In the drive cabinet of an electric cart, 3.7 kg of switchgear is wired on the bench and then goes in as one unit, through an opening 646 mm wide and 322 mm high centred 278 mm above the floor. Measured from the cabinet's centre line and the floor, four M8 screws hold the unit at ±295 mm, 195 and 425 mm up, on 12 mm spacers, and a cable entry behind reaches up to 157 mm. The gear is held by M5 screws with no access from behind: two controllers at ±170/365 (screws 184 x 100 mm apart), two bus bars at ±110/225 (116 mm apart across), a terminal strip at 0/280 (100 mm across) and two fuses at ±215/245 (80 mm upright); 30 sets are built a year.

A flat plate of 620 x 254 mm passes through the opening without tilting. It spans 183 to 437 mm above the floor, so its lower edge stays 26 mm above the cable entry and leaves the cables room to turn forward.

The M5 screws can't have nuts, so they go into threads in the plate itself. At 5 mm thick it gives each screw about six turns, and the same thickness carries the gear without folds or stiffeners.

The 18 threaded holes and four 9 mm fixing holes are laser-cut with the outline in S235, and the small ones are then tapped. Zinc plating protects the plate without the build-up of paint in the threads.

CAD program (FreeCAD, mm):

```python
"""Drive plate."""

import math
import FreeCAD as App
import Part
from FreeCAD import Vector

CABINET_BOLTS = [(a, z) for a in (-295, 295) for z in (195, 425)]  # across and above the floor
PANEL_W = 620
PANEL_H = 254
PANEL_T = 5
PANEL_Z = 310
DRIVE_GEAR = [("Motor controller", -170, 365), ("Motor controller", 170, 365), ("Bus bar", -110, 225), ("Bus bar", 110, 225), ("Terminal strip", 0, 280), ("Drive fuse", -215, 245), ("Drive fuse", 215, 245)]
BRANCH_FUSES = ("Charge fuse", "Converter fuse", "Drive fuse")
GEAR_SCREWS = {"Main fuse": [(0, -62), (0, 62)], "Contactor": [(0, -50), (0, 50)], "Bus bar": [(-58, 0), (58, 0)], "PLC": [(-72, 0), (72, 0)], "Receiver": [(0, -50), (0, 50)],
               "Terminal strip": [(-50, 0), (50, 0)], "Motor controller": [(x, y) for x in (-92, 92) for y in (-50, 50)], "Converter": [(0, -62), (0, 62)],
               "Safety relay": [(-56, 0), (56, 0)], **dict.fromkeys(BRANCH_FUSES, [(0, -40), (0, 40)])}
CLEAR = {3: 3.4, 4: 4.5, 5: 5.5, 6: 6.6, 8: 9, 10: 11, 12: 13.5, 16: 17.5, 20: 22}  # clearance holes, ISO 273


def moved(points, to=(0, 0), turn=0):
    c, s = math.cos(math.radians(turn)), math.sin(math.radians(turn))
    return [(to[0] + x * c - y * s, to[1] + x * s + y * c) for x, y in points]


def pierce(plate, d, points):
    """Round holes through the plate."""
    return plate.cut([Part.makeCylinder(d / 2, PANEL_T + 2, Vector(x, y, -1)) for x, y in points])


def mounting_plate(gear, *holes):
    plate = Part.makeBox(PANEL_W, PANEL_H, PANEL_T, Vector(-PANEL_W / 2, PANEL_Z - PANEL_H / 2, 0))
    plate = plate.makeFillet(5, [e for e in plate.Edges if e.BoundBox.ZLength > PANEL_T / 2])
    plate = pierce(plate, CLEAR[8], CABINET_BOLTS)
    for d, points in (*((5, moved(GEAR_SCREWS[name], (a, z))) for name, a, z in gear), *holes):
        plate = pierce(plate, d, points)
    return plate


result = mounting_plate(DRIVE_GEAR)
Part.show(result)
```
